A small index shows how far a strut's screw has moved, against scales engraved in 1 mm steps beside a slot. Distances are from the strut's axis. It is held in a bronze ring with a 2.0 mm radial hole, from 2.5 to 3.95 mm, and a pin turns inside that ring, so nothing may reach it. From there it passes a 3.1 mm slot in a rod of 4.97 mm outer radius, then a 4.5 mm slot in a tube that reaches from 5 to 7 mm. It keeps the ring from turning and travels 60 mm along the slot. Standing out beyond the tube isn't allowed, as a collar slides over it. There is no load but friction. It meets steam and sweat, and 3,000 are needed a year.

Three holes of growing width call for a stepped round piece, so I turn it from stainless 316 bar. It goes in from outside, through both slots.

The shank is 2.03 mm and is pressed into the ring. It ends 2.6 mm from the axis, 0.1 mm short of the ring's bore, so it can't touch the pin that turns inside. A 2.6 mm neck passes the rod's slot with 0.25 mm on each side, and its shoulder rests on the ring, which sets the depth.

The head, 4.4 mm across, fills the tube's slot to 0.05 mm a side, so it guides the ring without a second key. It starts at 5.1 mm, clear of the rod, and ends at 7 mm. On top, a drop-shaped index is left standing, with its tip toward one scale. The tube is round, so under a flat top the drop's two ends, 2.1 mm to either side, would reach √(7² + 2.1²) = 7.31 mm from the axis and stand 0.31 mm out of the tube, which isn't allowed. So I turn the top to a dome of 7 mm radius, centred on the strut's axis: the drop is flush with the tube from tip to tail, 0.7 mm high in the middle and still √(7² - 2.1²) - 6.3 = 0.38 mm at its ends.

The part in OpenSCAD (millimetres):

```openscad
// Pointer.

$fn = 96;
eps = 0.01;

RUN = 0.05;
PRESS = 0.03;
ROD_D = 10;
ROD_BORE = 8;
SLOT_W = 4.5;
TAIL_JOURNAL_D = 5;
POINTER_RING_D = ROD_BORE - 2 * RUN;  // only this bronze ring touches the rod's bore
POINTER_SHANK = 2;
POINTER_NECK = 2.6;
POINTER_OUT = 7;
POINTER_RISE = 0.7;
// the pointer's drop-shaped index
DROP_R = 1.5;
DROP_AT = -0.6;
DROP_TIP = 2.1;

POINTER_BACK = TAIL_JOURNAL_D / 2 + 0.1;
POINTER_STEP = POINTER_RING_D / 2;
POINTER_HEAD = ROD_D / 2 + 0.1;
POINTER_FACE = POINTER_OUT - POINTER_RISE;
POINTER_CHAMFER = 0.15;

module pointer_body() {
    head_r = (SLOT_W - 0.1) / 2;
    neck_r = POINTER_NECK / 2;
    shank_r = (POINTER_SHANK + PRESS) / 2;
    rotate_extrude()
        polygon([
            [0, POINTER_BACK],
            [shank_r - POINTER_CHAMFER, POINTER_BACK],
            [shank_r, POINTER_BACK + POINTER_CHAMFER],
            [shank_r, POINTER_STEP],
            [neck_r, POINTER_STEP],
            [neck_r, POINTER_HEAD],
            [head_r, POINTER_HEAD],
            [head_r, POINTER_FACE],
            [0, POINTER_FACE]
        ]);
}

// Its tip points at the scale.
module pointer_drop() {
    flank = acos(DROP_R / (DROP_TIP - DROP_AT));
    steps = 72;
    polygon([
        [DROP_TIP, 0],
        for (i = [0 : steps])
            let (a = flank + i * (360 - 2 * flank) / steps)
            [DROP_AT + DROP_R * cos(a), DROP_R * sin(a)]
    ]);
}

union() {
    pointer_body();
    intersection() {
        translate([0, 0, POINTER_FACE - eps])
            linear_extrude(2 * POINTER_RISE + eps)
                pointer_drop();
        sphere(POINTER_OUT, $fn = 192);  // the dome, which keeps the drop's ends within the round tube
    }
}
```
